- Stands on a gantry's sliding carriage and holds one end region of its cross beam.
- Datum: middle of the carriage's top face, 45 wide and 115 long; y to the rear, z up.
- Carriage holes: M5 at x ±16.5, y −52 and +11; 4 mm dowels at x ±16.5, y −4.5.
- Beam: its front face is at y +3.5 and it reaches from z 22 to 112. It has M6 threads at x ±12.5, z 39 and 95, and a 4 mm dowel hole at x 0, z 39.
- Screws to the beam go in from the front, those to the carriage from above before the beam is fitted.
- Worst load: 950 N upward at y +103.5, passed on by the beam.
- Indoor use. Needed: 400 a year.

The load acts 100 mm behind the beam's face and tries to lift the bracket's rear. About the carriage's front edge that is 950 × 161 mm = 153 N m. The rear M5 pair, 68.5 mm from that edge, holds it with 1.1 kN a screw. The front pair alone, with a 5.5 mm lever, would need about 14 kN a screw and fail. So the foot runs on under the beam as a 15 mm heel. It is 11 mm thick and stays clear of the beam.

The upright back is 15 mm thick and 130 mm high. One 10 mm rib joins it to the foot. The rib stands in the middle, where it leaves room for the sunk M6 heads on both sides.

Milling from 6061 plate gives sole and back in one pass, so they are square to each other. Dowels locate both joints; under the foot one sits in a slot.

The model, in CadQuery:

```python
"""Bracket. The origin lies 68 below the middle of the carriage's top face, so the sole is at z = 68."""

import cadquery as cq

CLEARANCE = {3: 3.4, 4: 4.5, 5: 5.5, 6: 6.6}
COUNTERBORE = {3: 6.0, 4: 7.5, 5: 9.5, 6: 11.0}
SMALL_LEAD_IN, DOWEL_SLOT = 0.3, 2
BEAM_Y, BEAM_Z = 246, 135  # front face and centre of the beam
BRIDGE_Y = 242.5  # middle of the base carriages
CARRIAGE_W = 45
CARRIAGE_Z = (51, 68)
BRACKET_H, BRACKET_FOOT, BRACKET_T, BRACKET_FOOT_T = 130, 62, 15, 11
RIB_W, RIB_KNEE, RIB_TOP = 10, 66, 34
BRACKET_HEEL = 15  # the foot runs on under the beam, so that it is screwed down on both sides of the back
BRACKET_CORNER, HEEL_CORNER = 6.5, 8.5  # the cutters' radii between foot and back
BRACKET_SCREWS = [(x, y) for x in (-16.5, 16.5) for y in (-52, 11)]  # on the carriage
BRACKET_DOWELS = [(-16.5, -4.5), (16.5, -4.5)]
BRACKET_SCREW_X, BRACKET_GRIP, BEAM_GRIP = 12.5, 5.5, 8
BRACKET_Y = BEAM_Y - BRIDGE_Y
RAIL_X = 28
DOWN = (0, 0, -1)
RIGHT = (1, 0, 0)
REAR = (0, 1, 0)


def facing(way, x=0, y=0, z=0):
    """A place whose own z points that way."""
    return cq.Workplane(cq.Plane(origin=(x, y, z), xDir=RIGHT, normal=way))


def dowel_hole(body, place, d, depth):
    body = body.copyWorkplane(place).cskHole(d, d + 2 * SMALL_LEAD_IN, 90, depth)
    return body.copyWorkplane(place).hole(d - 0.2, depth + 0.7)


def hole_and_slot(body, points, z, d, depth):
    """Takes a pair of dowels: the hole locates, and the slot only keeps the piece from turning."""
    (hole_x, hole_y), (x, y) = points
    body = dowel_hole(body, facing(DOWN, hole_x, hole_y, z), d, depth)
    slot = cq.Workplane("XY", origin=(x, y, z)).slot2D(DOWEL_SLOT + d, d).extrude(depth)
    mouth = cq.selectors.BoxSelector((x - d, y - d, z - 0.1), (x + d, y + d, z + 0.1))
    return body.cut(slot).edges(mouth).chamfer(SMALL_LEAD_IN)


BEAM_SCREWS = [(x, BEAM_Z + z) for x in (-BRACKET_SCREW_X, BRACKET_SCREW_X) for z in (-RAIL_X, RAIL_X)]
BEAM_DOWEL = (0, BEAM_Z - RAIL_X)

back, sole = BRACKET_Y, CARRIAGE_Z[1]

bracket = (
    cq.Workplane("YZ", origin=(-CARRIAGE_W / 2, back, sole))
    .polyline([
        (BRACKET_HEEL, 0), (BRACKET_HEEL, BRACKET_FOOT_T), (0, BRACKET_FOOT_T), (0, BRACKET_H), (-BRACKET_T, BRACKET_H),
        (-BRACKET_T, BRACKET_FOOT_T), (-BRACKET_FOOT, BRACKET_FOOT_T), (-BRACKET_FOOT, 0),
    ])
    .close()
    .extrude(CARRIAGE_W)
)
for y, radius in ((back - BRACKET_T, BRACKET_CORNER), (back, HEEL_CORNER)):
    corner = cq.selectors.NearestToPointSelector((0, y, sole + BRACKET_FOOT_T))
    bracket = bracket.edges(corner).fillet(radius)

rib = (
    cq.Workplane("YZ", origin=(-RIB_W / 2, back, sole))
    .polyline([(0, 0), (0, BRACKET_H), (-RIB_TOP, BRACKET_H), (-BRACKET_FOOT, RIB_KNEE), (-BRACKET_FOOT, 0)])
    .close()
    .extrude(RIB_W)
)
bracket = bracket.union(rib)

bracket = (
    bracket.copyWorkplane(cq.Workplane("XY", origin=(0, 0, sole + BRACKET_H)))
    .pushPoints(BRACKET_SCREWS)
    .cboreHole(CLEARANCE[5], COUNTERBORE[5], BRACKET_H - BRACKET_GRIP)
)
bracket = hole_and_slot(bracket, BRACKET_DOWELS, sole, 4, 6.5)
bracket = (
    bracket.copyWorkplane(cq.Workplane("XZ", origin=(0, back - BRACKET_T, 0)))
    .pushPoints(BEAM_SCREWS)
    .cboreHole(CLEARANCE[6], COUNTERBORE[6], BRACKET_T - BEAM_GRIP)
)
bracket = dowel_hole(bracket, facing(REAR, BEAM_DOWEL[0], back, BEAM_DOWEL[1]), 4, 6)

result = bracket
```
